- Leads 250 A from the supply terminal to the fixed contact of one circuit breaker pole; faults reach 35 kA.
- All distances run down from the terminal bolt's centre, on the bar's centreline.
- Terminal: M10 bolt; an M10 lug or 30 mm flat bar lies on the front face.
- Two M5 screws, at 21 and 38 mm, hold it on a flat insulating deck.
- The contact, 16 long and 14 wide, is fixed to the front face, centred at 89 mm. From there a moving arm carries the current on downward.
- When the contacts part, the arc must be driven upward, toward the terminal, into splitter plates.
- Room: chute walls 50.6 mm apart from 48 to 99 mm; a baffle with a 32 mm slot straddles the bar at 29.5 mm; the deck ends at 111 mm, and a shield stands 22 mm above the bolt.
- 18,000 a year.

Current and arc direction shape this piece. I blank it from 5 mm copper and plate it with silver for the bolted joint. At 30 mm wide it carries 250 / 150 = 1.7 A/mm² and matches the customer's flat bar.

A straight bar would feed the contact from above, and its field would push the arc down. So the lower part widens to 50 mm, and a 5 mm slot runs up both sides of the contact and across above it. This leaves a 17 mm tongue rooted at the bottom. Current passes down two 11.5 mm legs and returns up the tongue, which turns the push on the arc upward. The tongue carries 250 / 85 = 2.9 A/mm², the highest in the bar. It ends 25 mm above the contact's centre, so the arc's foot has copper to run on.

The slot is as wide as the sheet is thick, so its punch is not too slender. Holes are 11 mm and 5.5 mm.

The part in OpenSCAD (millimetres):

```openscad
// Line bar. y runs up, and the terminal bolt's centre is at y = 349, so a place d below it is at y = 349 - d.
// x = 0 is the bar's centreline; z runs from the back face on the deck to the front face.

$fn = 96;
eps = 0.01;

BAR_T = 5;
BAR_HALF = 15;
LINE_Z = [241, 364];
TERMINAL_HOLE = 11;  // single-bolt pad for a cable lug M10 or a 30 mm bar
TERMINAL_END = 15;
TERMINAL_Z = LINE_Z[1] - TERMINAL_END;
LINE_SCREWS = [311, 328];
BAR_HOLE = 5.5;
LOOP_HALF = 25;
TONGUE_HALF = 8.5;
LOOP_SLOT = 5;
TONGUE_Z = [251, 285];

// A whole outline from its right half.
function both_sides(half) = concat(
    half,
    [for (i = [len(half) - 1:-1:0]) [-half[i][0], half[i][1], half[i][2]]]
);

LINE_BAR = both_sides([
    [LOOP_HALF, LINE_Z[0], 5],
    [LOOP_HALF, 300, 5],
    [BAR_HALF, 310, 5],
    [BAR_HALF, LINE_Z[1], 3]
]);
LOOP = both_sides([
    [TONGUE_HALF, TONGUE_Z[1], 3],
    [TONGUE_HALF, TONGUE_Z[0], 2.4],
    [TONGUE_HALF + LOOP_SLOT, TONGUE_Z[0], 2.4],
    [TONGUE_HALF + LOOP_SLOT, TONGUE_Z[1] + LOOP_SLOT, 8]
]);

function xy(c) = [c[0], c[1]];
function unit(v) = v / norm(v);

// Arc of radius r at corner p, between its neighbours a and b.
function corner_arc(a, p, b, r) =
    let (
        u = unit(a - p),
        v = unit(b - p),
        half = acos(u * v) / 2,
        centre = p + unit(u + v) * r / sin(half),
        start = p + u * r / tan(half) - centre,
        from = atan2(start[1], start[0]),
        sweep = (180 - 2 * half) * sign(cross(-u, v)),
        steps = ceil($fn * abs(sweep) / 360)
    )
    [for (i = [0:steps]) centre + r * [cos(from + sweep * i / steps), sin(from + sweep * i / steps)]];

// A face from corners [x, y, radius].
module profile(corners) {
    n = len(corners);
    polygon([
        for (i = [0:n - 1])
            each corner_arc(
                xy(corners[(i + n - 1) % n]),
                xy(corners[i]),
                xy(corners[(i + 1) % n]),
                corners[i][2]
            )
    ]);
}

// Through holes along z.
module holes(places, d) {
    for (p = places)
        translate([p[0], p[1], -eps])
            cylinder(d = d, h = BAR_T + 2 * eps);
}

module bar() {
    difference() {
        linear_extrude(BAR_T) profile(LINE_BAR);
        // the current turns back into the tongue, and its field drives the arc into the chute
        translate([0, 0, -eps])
            linear_extrude(BAR_T + 2 * eps) profile(LOOP);
        holes([[0, TERMINAL_Z]], TERMINAL_HOLE);
        holes([for (z = LINE_SCREWS) [0, z]], BAR_HOLE);
    }
}

bar();
```
